Please design the hub that joins three blades to a wind generator's shaft. Zero is its rear seat on a collar 33 mm across; forward is positive.

- Shaft: 16.97 mm, key 5 x 5 x 18 centred at 12, thread M16 x 1.5 from 26, washer 30 mm across.
- Fixed cover: face at −4; a snout 42 mm across reaches 1.5.
- Blade roots: 28 mm wide at half their 14 mm height, sides sloping 4°, centred 12 mm beside the blade's axis. Two M6 screws, 28.5 and 46.5 mm out, pass through steel bushes of 9.96 mm that stand 2 mm proud. Their nuts, on washers 17 mm across, need a socket 18 mm across.
- Nose cone: 127.6 mm inside; it stands on the hub at 6 and catches behind it at 0, with six pins 3.9 mm wide at radius 56.8, one 39° from each blade's axis on the side to which the root is offset, and one 17° from it on the other.

At 1,800 rpm each blade pulls with 1.8 kN; a gust adds 83 N backward at radius 380. Braking: 26 N m. Salt spray. 2,000 yearly.

Thin walls, pockets and 2,000 pieces a year suit pressure die casting in A380. The bore with its keyway, the end faces and the bush sockets are machined; then the hub is coated, with these places masked, and balanced. A coat would close the 0.03 mm between bore and shaft and the 0.04 mm between sockets and bushes. Where the bare alloy meets steel, PTFE jointing paste keeps the salt water out.

Each root lies on a seat at 24 mm, between lips 6 mm high that guide it with 0.24 mm a side, of which the coats on hub and blade take 0.16 mm. The bushes place it, in sockets of 10 mm, 2 mm deep. The pull puts 900 N outward on each bush and, as it runs 12 mm beside them, also 1,800 × 12 / 18 = 1,200 N sideways. Braking turns the blade the same way and adds up to 26,000 / 3 / 18 = 480 N sideways. Together that is 1,900 N, which presses on the socket's wall with 1,900 / (9.96 × 1.8) = 106 MPa; one bush that took all of the outward pull would give 137 MPa, still below the alloy's yield point. The gust tries to lift the inner bush with 83 × 333 / 18 = 1.5 kN. The pull acts at about half the root's height, 8 mm above the middle of the sockets, and adds 1,800 × 8 / 18 = 0.8 kN. The M6 screw's preload must exceed the sum, 2.3 kN.

The seats are 5 mm thick and stand on pedestals cored from behind, so a socket reaches the nuts. A ring 72 mm across ties the pedestals together, and gussets brace the disc. The rim is 126.6 mm across and 6 mm high for the nose to snap over, with six 4.2 mm holes for its pins.

The part in build123d (millimetres):

```python
"""Hub."""

import functools
import math
from build123d import *

THIRDS = (0, 120, 240)
LEAD_IN = 0.5
EDGE = 0.3
RIB_DRAFT = 3
RIB_SINK = 0.05
MOULD_FILLET = 0.8
SHAFT_D = 17
KEY = 5
KEYWAY_TOP = 10.8
HUB_X, SEAT_X, HUB_D, HUB_RIM, HUB_RIM_DRAFT = 88, 112, 126.6, 6, 10
HUB_H = SEAT_X - HUB_X
HUB_WALL, HUB_BOSS_D, HUB_NOSE_D, HUB_FILLET, HUB_CORNER, SPANNER_D = 3, 29, 27, 1, 2.5, 38
SEAT_W, SEAT_T, SEAT_R, SEAT_LIP, SEAT_DRAFT = 27.5, 5, 59.6, 6, 4
HUB_RIB, HUB_RING_D, ARM_ANGLE, GUSSET_SPREAD, GUSSET_W, GUSSET_H = 2.2, 72, 68, 13, 3.6, 17
TANG_OFFSET = 12
BUSH_D = 10
BUSH_SPIGOT = 2
BLADE_HOLES = [(TANG_OFFSET, 28.5), (TANG_OFFSET, 46.5)]
WINDOW_ANGLE = 79
BARB_MID = WINDOW_ANGLE - 60
NOSE_RIB_SLANT = 45
TENON_R = 56.8
TENON_SPREAD = 32
TENON_HOLE = 4.2
TENONS = [Rot(0, 0, BARB_MID + angle + side * TENON_SPREAD) * Location((TENON_R, 0), -side * NOSE_RIB_SLANT)
          for angle in THIRDS for side in (-1, 1)]
DIE_DRAFT = 2
M6_HOLE = 6.6
UP = (Align.CENTER, Align.CENTER, Align.MIN)
DOWN = (Align.CENTER, Align.CENTER, Align.MAX)


def outline(corners, plane=Plane.XY):
    """A polygon; a third number rounds that corner."""
    with BuildSketch(plane) as sketch:
        Polygon(*[corner[:2] for corner in corners], align=None)
        for u, v, *radius in corners:
            if radius and radius[0]:
                fillet(sketch.vertices().sort_by_distance((u, v, 0))[0], radius[0])
    return sketch.sketch


def both_sides(flank):
    return flank + [(-across, *rest) for across, *rest in reversed(flank)]


def half_section(corners, zero=0):
    """Radius and height of what is revolved about Z; zero is the height of the piece's origin."""
    return outline([(r, z - zero, *rest) for r, z, *rest in corners], Plane.XZ)


def ring(outer, inner):
    with BuildSketch() as sketch:
        Circle(outer / 2)
        Circle(inner / 2, mode=Mode.SUBTRACT)
    return sketch.sketch


def rib_section(floor, width, height, root):
    """A drafted rib that hangs from a floor, with fillets at its root; it runs along X."""
    foot, tip = floor + RIB_SINK, width / 2 - lean(height, RIB_DRAFT)
    flank = [(width, floor + 1), (width, foot), (width / 2, foot, root), (tip, floor - height, 2 * EDGE)]
    return outline(both_sides(flank), Plane.YZ)


def drafted(sketch, height, foot, angle=DIE_DRAFT):
    """A wall that is as sketched at that height, and widens toward its foot."""
    plane = Plane((0, 0, height), z_dir=(0, 0, height - foot))
    with BuildPart() as part:
        extrude(Pos(0, 0, height) * sketch, amount=abs(height - foot), dir=-plane.z_dir)
        draft(part.faces().filter_by(Plane.XY, reverse=True), plane, angle)
    return part.part


def corners_on(sketch, *diameters):
    return [v for v in sketch.vertices() if any(math.isclose(2 * math.hypot(v.X, v.Y), d, abs_tol=0.01) for d in diameters)]


def lean(length, angle):
    return length * math.tan(math.radians(angle))


def keyed_bore():
    with BuildSketch() as sketch:
        Circle(SHAFT_D / 2)
        Rectangle(KEYWAY_TOP, KEY, align=(Align.MIN, Align.CENTER))
    return sketch.sketch


def hub_arms(inset=0):
    """The three hollow pedestals that carry the blades; each narrows round its tang's heel toward the boss."""
    (x, y), half = BLADE_HOLES[0], SEAT_W / 2 + HUB_WALL - inset
    knee = y - lean(half, 45 / 2)
    arm = outline([(x - half, 0), (x + half - knee, 0), (x + half, knee, half), (x + half, HUB_D / 2), (x - half, HUB_D / 2)])
    with BuildSketch() as sketch:
        with PolarLocations(0, 3):
            add(arm)
        Circle(SEAT_R - inset, mode=Mode.INTERSECT)
        fillet(corners_on(sketch, 2 * (SEAT_R - inset)), HUB_CORNER if inset else HUB_FILLET)
    return sketch.sketch


def hub_crown():
    """Boss, pedestals and the ring that ties them together; lips stand round each blade's seat."""
    top, tie = HUB_H + SEAT_LIP, (HUB_RING_D + HUB_RIB, HUB_RING_D - HUB_RIB)
    with BuildSketch() as plan:
        add(hub_arms())
        with Locations(Rot(0, 0, ARM_ANGLE)):
            Circle(HUB_BOSS_D / 2)
            add(ring(*tie))
        fillet(corners_on(plan, HUB_BOSS_D, *tie), HUB_CORNER)
    with BuildSketch() as seats:
        with PolarLocations(0, 3):
            with Locations(Vector(BLADE_HOLES[0]) + (0, SEAT_R / 2)):
                SlotCenterToCenter(SEAT_R, SEAT_W, rotation=90)
        with Locations(Rot(0, 0, ARM_ANGLE)):
            Circle(SPANNER_D / 2)
        fillet(corners_on(seats, SPANNER_D), HUB_FILLET)
    with BuildPart() as recess:
        add(drafted(seats.sketch, HUB_H, top + 1, SEAT_DRAFT))
        fillet(recess.edges().group_by(Axis.Z)[0], HUB_FILLET)
    with BuildPart() as part:
        add(drafted(plan.sketch, top, HUB_RIM))
        add(recess.part, mode=Mode.SUBTRACT)
    return part.part


def hub_pockets():
    """Each pedestal is cored from behind, with room for the wide washers and for a socket 18 across on the blade's nuts."""
    boss = HUB_BOSS_D + 1
    with BuildSketch() as plan:
        add(hub_arms(HUB_RIB))
        Circle(boss / 2, mode=Mode.SUBTRACT)
        fillet(corners_on(plan, boss), HUB_CORNER)
    with BuildPart() as part:
        add([drafted(face, HUB_H - SEAT_T, 0) for face in plan.faces()])
        fillet(part.edges().group_by(Axis.Z)[-1], MOULD_FILLET)
    return part.part


def hub_rib(section, side_view):
    with BuildPart() as part:
        extrude(section, amount=HUB_D / 2, dir=(1, 0, 0))
        extrude(outline(side_view, Plane.XZ), amount=HUB_BOSS_D, both=True, mode=Mode.INTERSECT)
    return part.part


@functools.cache
def hub_shell():
    """A rimmed disc under the crown, with gussets on its front; the ribs on its back fade out before the cover's snout."""
    rim, nose, tie, floor, middle = HUB_D / 2, HUB_NOSE_D / 2, HUB_RING_D / 2, HUB_RIM - HUB_WALL, HUB_RIM - HUB_WALL / 2
    inside = rim - HUB_WALL
    upright = mirror(rib_section(HUB_RIM, GUSSET_W, GUSSET_H, HUB_FILLET), Plane.XY.offset(HUB_RIM))
    gusset = hub_rib(upright, [(tie, middle), (inside, middle), (tie, HUB_RIM + GUSSET_H)])
    back_rib = hub_rib(rib_section(floor, HUB_RIB, floor - LEAD_IN, HUB_FILLET),
                       [(nose, middle), (tie, 0), (inside + 1, 0), (inside + 1, middle)])
    with BuildPart() as part:
        revolve(half_section([
            (0, 0), (nose, 0), (nose + EDGE, floor, LEAD_IN), (inside - EDGE, floor, HUB_FILLET), (inside, 0), (rim, 0),
            (rim - lean(HUB_RIM, HUB_RIM_DRAFT), HUB_RIM, HUB_FILLET), (0, HUB_RIM)]), Axis.Z)
        add(hub_crown())
        disc = part.faces().filter_by(Plane.XY).filter_by_position(Axis.Z, HUB_RIM - EDGE, HUB_RIM + EDGE)
        fillet(disc.edges().filter_by(lambda edge: not edge.is_closed), HUB_FILLET)
        with PolarLocations(0, 3, ARM_ANGLE + 180):
            add(back_rib)
            with PolarLocations(0, 2, -GUSSET_SPREAD, 4 * GUSSET_SPREAD):
                add(gusset)
        add(hub_pockets(), mode=Mode.SUBTRACT)
    return part.part


with BuildPart() as part:
    add(hub_shell())
    extrude(keyed_bore(), amount=HUB_H, mode=Mode.SUBTRACT)
    Cone(SHAFT_D / 2 + LEAD_IN, SHAFT_D / 2, LEAD_IN, align=UP, mode=Mode.SUBTRACT)
    with PolarLocations(0, 3):
        with Locations(BLADE_HOLES):
            Hole(M6_HOLE / 2)
            with Locations((0, 0, HUB_H)):
                Cylinder(BUSH_D / 2, BUSH_SPIGOT, align=DOWN, mode=Mode.SUBTRACT)
    with Locations(TENONS):
        Hole(TENON_HOLE / 2)

result = part.part
```
